We need the part that fixes a 17 kg test card's position on its docking pin. The pin is 15 mm across, hard, and enters from the tester side.

Datum: the hole's axis and the tester face of the steel ear it sits in.
- The ear is 13 mm thick with a 24 mm hole.
- On the far face, the hole opens to 28.4 mm across, 3 mm deep. Nothing may stand above that face.
- Behind the tester face, 6 mm is free.

The card is lowered by hand and may arrive 1.5 mm aside and 1° askew. Once home, it may shift no more than 0.1 mm on the pin. The part must not work loose either way when a crooked card is pulled off. Clean dry air, 15 to 85 °C. 100 a year.

The pin rubs here at every docking, so I turn the bush from 440C, harden it, and grind seat and bore in one holding to keep them concentric.

- **Bore:** 15.08, which leaves 0.08 on the pin.
- **Land:** only 2 long. The pin can tilt up to about 0.08 / 2 = 0.04 rad before it binds. The press fit closes the bore a little, but over 1.5° remains. A bore parallel for the full 16.6 would allow 0.3°.
- **Lead-in:** a taper from 19 at the tester end gathers a pin from 2 aside.
- **Seat:** 24.03, a press fit of 0.03 in the 24 hole. A groove 1 wide under the flange lets the grinding wheel run out.
- **Holding:** a flange 28 across and 3 thick sits flush in the ear and stops the bush one way. The body runs 3.6 past the tester face, with a 22.9 groove for a standard 24 circlip that stops it the other way.

A 0.5 chamfer starts the bush in its hole.

The part in build123d (millimetres):

```python
"""Round bush."""

from build123d import *

FLANGE_T = 13
BUSH_FLANGE_D = 28
GUIDE_PIN_D = 15
BUSH_CHAMFER = 0.5
BUSH_BORE = GUIDE_PIN_D + 0.08  # runs on the tester's guide pin; pressing in closes it by 0.015
BUSH_LEAD_D, BUSH_LAND = 19, 2  # a long taper and a short land: the card may enter 1.5 degrees askew
BUSH_D = 24
BUSH_FLANGE_T = 3
BUSH_TIGHT = 0.03
BUSH_END = 3.6
RELIEF_W = 1
ROUND_BUSH = (BUSH_D + BUSH_TIGHT, FLANGE_T - BUSH_LAND)  # its seat, and where its land begins
CLIP_D, CLIP_SLOT, CLIP_Z = 22.9, 1.3, -0.7  # groove to DIN 471


def make_bush(seat_d, land_z):
    seat_r = seat_d / 2
    with BuildPart() as bush:
        with BuildSketch(Plane.XY.offset(-BUSH_END)):
            Circle(seat_r)
        extrude(amount=BUSH_END + FLANGE_T)
        with BuildSketch(Plane.XY.offset(FLANGE_T)):
            Circle(BUSH_FLANGE_D / 2)
        extrude(amount=-BUSH_FLANGE_T)
        Hole(BUSH_BORE / 2)
        chamfer(bush.edges().group_by(Axis.Z)[0], BUSH_CHAMFER)
        with BuildSketch(Plane.XZ):
            with Locations((seat_r + RELIEF_W / 2, FLANGE_T - BUSH_FLANGE_T - RELIEF_W / 2)):
                SlotCenterToCenter(RELIEF_W, RELIEF_W)
            with Locations((seat_r, CLIP_Z)):
                Rectangle(seat_d - CLIP_D, CLIP_SLOT)
            Polygon((0, -BUSH_END), (BUSH_LEAD_D / 2, -BUSH_END), (BUSH_BORE / 2, land_z), (0, land_z), align=None)
        revolve(mode=Mode.SUBTRACT)
    return bush.part


result = make_bush(*ROUND_BUSH)
```
